A cross shaft in a toy tank swings two wheel arms at once, in opposite senses. A right-hand worm drives the right arm; this one drives the left.
- Wheel: glass-filled nylon, 20 straight teeth, module 0.9, face 6 mm, axis square to the shaft at 14.4 mm.
- One turn of the shaft moves the wheel by one tooth.
- Shaft: 3 mm with a flat 1.25 mm from its axis, ending at a shoulder. To time the arms, the middle of a thread groove must face the flat at half length.
- Room: 13.8 mm across; 13.1 mm between bearings, less a 0.5 mm thrust washer.
- Wheel torque up to 1 N·m; the arm must stay put without power. Greased, friction about 0.1.
- 50,000 a year.

Opposite swings from one shaft call for a left-hand thread. One tooth a turn means a single start with a lead of 0.9π = 2.83 mm. The wheel's pitch radius is 9 mm, which leaves 5.4 mm for the worm: a pitch diameter of 10.8 mm and 12.6 mm over the thread, inside the trough.

The lead angle is then 4.8°, below the friction angle of 5.7° at 0.1, so the arm can't drive it back. The margin is thin and depends on the grease.

At 1 N·m the thread pushes with 111 N while it slides. Steel carries that and leads the heat away. A free-cutting grade lets one chucking drill, thread and part it off. The D-shaped bore is then broached, with its flat facing the middle of the groove, so pressing it on sets the timing. At 12 mm long, it leaves 0.6 mm of play beside the washer.

The part in FreeCAD (millimetres):

```python
"""Left worm."""

import math
import FreeCAD as App
import Part
from FreeCAD import Vector

AXLE_D = 3
WORM_MODULE = 0.9
WORM_PD = 10.8
WORM_L = 12
LEAD = math.pi * WORM_MODULE  # lead angle 4.8 degrees: the worm holds the arm without power
CROSS_FLAT = 1.25


def brick(x0, x1, y0, y1, z0, z1):
    return Part.makeBox(abs(x1 - x0), abs(y1 - y0), abs(z1 - z0), Vector(min(x0, x1), min(y0, y1), min(z0, z1)))


def rod(d, z0, z1):
    """A cylinder from z0 up to z1."""
    return Part.makeCylinder(d / 2, z1 - z0, Vector(0, 0, z0))


def worm_groove():
    """Root radius, tip radius, and the width of the groove at its root."""
    return WORM_PD / 2 - 1.25 * WORM_MODULE, WORM_PD / 2 + WORM_MODULE, LEAD / 2 + 0.05 - 2.5 * WORM_MODULE * math.tan(math.radians(20))


left = True

root, tip, floor = worm_groove()
mouth = floor / 2 + (tip + 0.2 - root) * math.tan(math.radians(20))
section = Part.makePolygon([
    Vector(root, 0, -floor / 2),
    Vector(tip + 0.2, 0, -mouth),
    Vector(tip + 0.2, 0, mouth),
    Vector(root, 0, floor / 2),
    Vector(root, 0, -floor / 2),
])
helix = Part.makeLongHelix(LEAD, 8 * LEAD, root, 0, left)
groove = Part.Wire(helix.Edges).makePipeShell([section], True, True)
groove.translate(Vector(0, 0, -4 * LEAD))

screw = rod(2 * tip, -WORM_L / 2, WORM_L / 2).rotated(Vector(0, 0, 0), Vector(0, 0, 1), 45)
screw = screw.cut(groove)
bore = rod(AXLE_D - 0.02, -WORM_L / 2, WORM_L / 2).common(brick(-2, CROSS_FLAT, -2, 2, -WORM_L, WORM_L))
screw = screw.cut(bore)  # the flat faces the middle of the groove

result = screw.removeSplitter()
Part.show(result)
```
